- The link between an air cylinder and the suction cup that holds upright glass; it also feeds the vacuum.
- Datum: the cylinder's tool plate, fully forward. An M8 stud stands 12 mm out of it.
- The nearest glass to be gripped lies 71 mm ahead. Some 5 mm of stroke or more must remain to squeeze the cup's lip on it.
- The thickest glass comes 68 mm closer. The cylinder draws back 100 mm, and the cup must then clear it.
- Cup: 19 mm high when free, with a hollow M12 spigot 10 mm long.
- Vacuum hose: M5 fitting, from the side.
- Pull 265 N; sideways drag about 130 N at the lip.
- One a machine, 200 a year.

Length comes first. Glass at 71 mm, less 19 mm of cup, plus 6 mm to squeeze the lip, makes 58 mm. Drawn back, the cup's lip stands 23 mm behind the datum and the thickest glass 3 mm ahead of it, so 26 mm is clear.

It is a 24 mm round with two flats, so it is turned from aluminium bar, which keeps the moving end light. The drag bends the foot with 130 x 77 = 10 N m, about 7.5 MPa on a 24 mm section bored 8 mm. That holds only while the foot sits tight on the tool plate: against drag and pull together the M8 stud must clamp it with about 3.3 kN, which takes some 5 N m of torque. A plain round gives a spanner no hold for that, so the stem has two flats.

One axial bore serves everything: an M8 thread 16 mm deep at the foot, a 6.8 mm passage, and an M12 thread 16 mm deep for the cup. The M5 vacuum port enters the passage at mid-length, clear of both threads. The M8 thread opens into the vacuum, so it is fitted with sealing compound.

On a bare round the M5 fitting has nothing flat to seal on either: under an 8 mm washer the round falls away by 0.7 mm, and the vacuum leaks. So the two flats are milled at mid-length, 21 mm across and 12 mm long, with the port in the middle of one. They seat the fitting and take the spanner; the stem is tightened to 10 N m before the fitting goes in.

CAD program (build123d, mm):

```python
"""Cup stem."""

from collections import namedtuple
from build123d import *

X, Y, Z = Vector(1, 0, 0), Vector(0, 1, 0), Vector(0, 0, 1)
CUP_STEM = [(24, 58)]
CUP_STEM_BORE = [(8, 16), (6.8, 26), (12, 16)]
CUP_FLATS = (21, 23, 12)  # across, from, wide; for the spanner and the vacuum fitting
THREAD_PITCH = {4: 0.7, 5: 0.8, 6: 1, 8: 1.25, 10: 1.5, 12: 1.75, 16: 2, 20: 2.5, 24: 1.5}
PORT_PITCH = 1.5


def facing(point, way=Z, x=None):
    """A place whose z points along way."""
    return Location(Plane(Vector(point), x_dir=x or (Y if abs(way.X) > 0.9 else X), z_dir=way))


def pegs(d, points, way, length, mode=Mode.ADD):
    with Locations(*[facing(p, way) for p in points]):
        Cylinder(d / 2, length, align=(Align.CENTER, Align.CENTER, Align.MIN), mode=mode)


Hole = namedtuple("Hole", "kind d at way depth")
HOLES = []  # a record of the holes that holes() cuts


def holes(d, points, way, depth, kind="plain", bore=None):
    """A hole at a thread's own diameter is that thread."""
    pegs(bore or d, points, way, depth, Mode.SUBTRACT)
    HOLES.extend(Hole(kind, d, Vector(p), way, depth) for p in points)


def cones(d, points, way, depth):
    with Locations(*[facing(p, way) for p in points]):
        Cone(d / 2, 0, depth, align=(Align.CENTER, Align.CENTER, Align.MIN), mode=Mode.SUBTRACT)


def taps(d, points, way, depth, port=False):
    """Blind threads, drilled two pitches deeper; a port for sealant has the fine thread of ISO 9974."""
    pitch = PORT_PITCH if port else THREAD_PITCH[d]
    core, deep = d - pitch, depth + 2 * pitch
    holes(d, points, way, depth, "port" if port else "tap")
    pegs(core, points, way, deep, Mode.SUBTRACT)
    cones(core, [Vector(p) + way * deep for p in points], way, 0.3 * core)


def contour(rows, edge=0.5, inside=False):
    """Radius and z along rows of (diameter, length[, diameter at the end]); outer corners are chamfered."""
    points, z, out = [], 0, -1 if inside else 1
    for k, (d, length, *taper) in enumerate(rows):
        r0, r1 = d / 2, (taper[0] if taper else d) / 2
        before = rows[k - 1][2 if len(rows[k - 1]) > 2 else 0] / 2 if k else r0 - out * 9
        after = rows[k + 1][0] / 2 if k + 1 < len(rows) else r1 - out * 9
        broken = [edge and not taper and out * (r - other) > edge and length > 2 * edge for r, other in ((r0, before), (r1, after))]
        points += [(r0 - out * edge, z), (r0, z + edge)] if broken[0] else [(r0, z)]
        z += length
        points += [(r1, z - edge), (r1 - out * edge, z)] if broken[1] else [(r1, z)]
    return [p for k, p in enumerate(points) if not k or p != points[k - 1]]


def length_of(rows):
    return sum(row[1] for row in rows)


def turned(rows, bore=None, edge=0.5):
    """A piece of revolution about z, from z = 0."""
    inner = contour(bore, edge, True) if bore else [(0, 0), (0, length_of(rows))]
    with BuildSketch(Plane.XZ) as half:
        Polygon(*contour(rows, edge), *inner[::-1], align=None)
    revolve(half.sketch, Axis.Z)


def slab(xs, ys, zs, mode=Mode.ADD):
    """A block between two x, two y and two z; a single number is a width about the middle."""
    spans = [sorted(s) if isinstance(s, tuple) else (-s / 2, s / 2) for s in (xs, ys, zs)]
    with Locations(tuple(s[0] for s in spans)):
        Box(*(s[1] - s[0] for s in spans), align=Align.MIN, mode=mode)


def spanner_flats(flats, start, width):
    for side in (-1, 1):
        slab((side * flats / 2, side * flats), 2 * flats, (start, start + width), Mode.SUBTRACT)


with BuildPart() as part:
    turned(CUP_STEM, CUP_STEM_BORE)
    taps(12, [(0, 0, length_of(CUP_STEM))], -Z, CUP_STEM_BORE[-1][1])
    spanner_flats(*CUP_FLATS)
    holes(5, [(CUP_FLATS[0] / 2, 0, length_of(CUP_STEM) / 2)], -X, CUP_FLATS[0] / 2)  # vacuum port, in the middle of a flat

result = part.part
```
